Magnets in a drone's outrunner motor need a rotating ring behind them that closes their magnetic circuit and holds them against spin. 8,000 a year.

Heights are from the motor's mounting face:
- fourteen magnets, 0.3 g each, 24.96 mm over their outsides, from 5.9 to 12.9, bonded in;
- an aluminium cap above, with a 26.06 ± 0.01 mm spigot entering from a shoulder at 15 down to about 13, and 27.6 mm outside; only a press fit may join the two;
- the fixed base ends at 4.7.

The ring turns at up to 38,600 rpm unloaded, outdoors, in dry weather from -10 °C.

The ring has to conduct flux, so it is mild steel, turned from tube and blackened. A 25 mm bore leaves 0.02 mm a side for glue. The outside is flush with the cap at 27.6 mm, which puts 1.3 mm of steel behind the magnets. Each side of a pole sends half a magnet's arc, 2.3 mm, through that wall. At an assumed 1 T the wall carries 1.8 T, near saturation, so the motor's torque needs a test.

At top speed each magnet pulls outward with about 58 N. With its own mass, the ring sees some 35 MPa.

Above 12.7 mm the bore opens to 26 ± 0.01 mm for the cap, leaving a 0.8 mm wall. At the tightest, 0.08 mm, ring and cap share 0.3 % of strain. If this wall takes half, that is some 320 MPa against a yield of 235 MPa, so it may stretch for good. Trial pressings must show that it still grips. The lower end stops 0.3 mm above the base.

CAD program (CadQuery, mm):

```python
"""Flux ring."""

import cadquery as cq

BELL_D = 27.6
RING_Z, RING_H = 5, 10
RING_BORE, RING_SEAT, RING_STEP = 25, 26, 12.7  # 1.3 of iron behind the magnets, counterbored above them for the cap


# The half section (radius, height), revolved about Z
result = (
    cq.Workplane("XZ")
    .polyline([
        (RING_BORE / 2, RING_Z),
        (BELL_D / 2 - 0.2, RING_Z),
        (BELL_D / 2, RING_Z + 0.2),
        (BELL_D / 2, RING_Z + RING_H - 0.15),
        (BELL_D / 2 - 0.15, RING_Z + RING_H),
        (RING_SEAT / 2 + 0.2, RING_Z + RING_H),
        (RING_SEAT / 2, RING_Z + RING_H - 0.2),
        (RING_SEAT / 2, RING_STEP),
        (RING_BORE / 2, RING_STEP),
    ])
    .close()
    .revolve(360, (0, 0, 0), (0, 1, 0))
)
```
